Flexible strip hangs in a slack loop before it enters a machine, and can wander towards the operator. Something must stop its front edge. Positions are from the lane's end (outward), the strip's centreline (forward) and the strip's level.

- Strip up to 260 mm wide. The loop hangs from 175 mm outward.
- Fixing face: a rail's front side, 143 forward, with M5 threads 15 and 55 inward and 10 below strip level.
- The lane plate's top lies 20 below strip level and ends at the lane's end. A sheet under it stands 3 outward, its top 32 below.
- A cover 8 to 10 outward has an opening to 156 forward, from 35 below to 19 above strip level.
- A sensor rod stands 284 outward, its top 227 below.
- Knocks of 50 N at the tip. Indoors; 100 a year.

Between the rail at 143 mm and the edge of the cover's opening at 156 mm there are 13 mm. A flat plate 10 mm thick passes with 3 mm to spare, so the guide is one laser-cut profile in 6061-T6, anodised against wear where the strip rubs on it. Laser cutting leaves square edges, anodising would keep them so, and the strip's edge comes in across them: outside the cover, those on the strip's side are rounded to 1 mm before anodising. Along the top the rounding runs on to the plate's inner end.

It runs outward at strip level to 274 mm, well past the start of the loop, then turns down as a finger 22 mm wide to 135 mm below the strip. That stays 92 mm above the sensor rod. The outer top corner has a 30 mm radius.

Over the lane plate the arm is 19 mm high. Outside it steps down to 30 mm, clear of the plate's end and of the sheet below.

The weakest section is at the outer screw hole, 13.5 × 10 mm net. A 50 N knock at the tip gives 50 × 289 / 225 mm³ = 64 MPa, well within the alloy's strength.

CAD program (CadQuery, mm):

```python
"""Loop guide. Keeps the hanging infeed loop from wandering forward.

Outward is -X from the lane's end at x = -690, forward is -Y from the centreline at y = 0, and the strip's level is z = 835.
"""

import cadquery as cq

CLEARANCE = 5.5  # M5

LINE_Z = 835
LANE_W = 262  # takes strip of 240 to 260
LANE_X = (-690, 690)
LANE_Z = (803, 815)
VACUUM_Z = (LANE_Z[1], LINE_Z)
STRIP_RAIL_Y = (-LANE_W / 2 - 12, -LANE_W / 2)
GUIDE_X, GUIDE_Y, GUIDE_FOOT_Z = (-964, -620), (STRIP_RAIL_Y[0] - 10, STRIP_RAIL_Y[0]), 700
GUIDE_SCREWS = [(x, sum(VACUUM_Z) / 2) for x in (-675, -635)]
COVER_X, EDGE_R = LANE_X[0] - 10, 1  # the cover's outer face; the rounding of the edges that the strip rubs on

(tip, root), under, step = GUIDE_X, LINE_Z - 30, LANE_X[0] - 4
middle_y = sum(GUIDE_Y) / 2

guide = (
    cq.Workplane("XZ", origin=(0, GUIDE_Y[1], 0))
    .polyline([
        (root, LINE_Z),
        (tip, LINE_Z),
        (tip, GUIDE_FOOT_Z),
        (tip + 22, GUIDE_FOOT_Z),
        (tip + 22, under),
        (step, under),
        (step, LANE_Z[1] + 1),
        (root, LANE_Z[1] + 1),
    ])
    .close()
    .pushPoints(GUIDE_SCREWS)
    .circle(CLEARANCE / 2)
    .extrude(GUIDE_Y[1] - GUIDE_Y[0])
)

guide = (
    guide
    .edges("|Y").edges(cq.selectors.NearestToPointSelector((tip, middle_y, LINE_Z))).fillet(30)
    .edges("|Y").edges(cq.selectors.NearestToPointSelector((tip + 22, middle_y, under))).fillet(6)
    .edges("|Y").edges("<Z").fillet(3)
)

# on the strip's side, before anodising
result = guide.faces(">Y").edges().filter(lambda e: e.Center().x < COVER_X).fillet(EDGE_R)
```
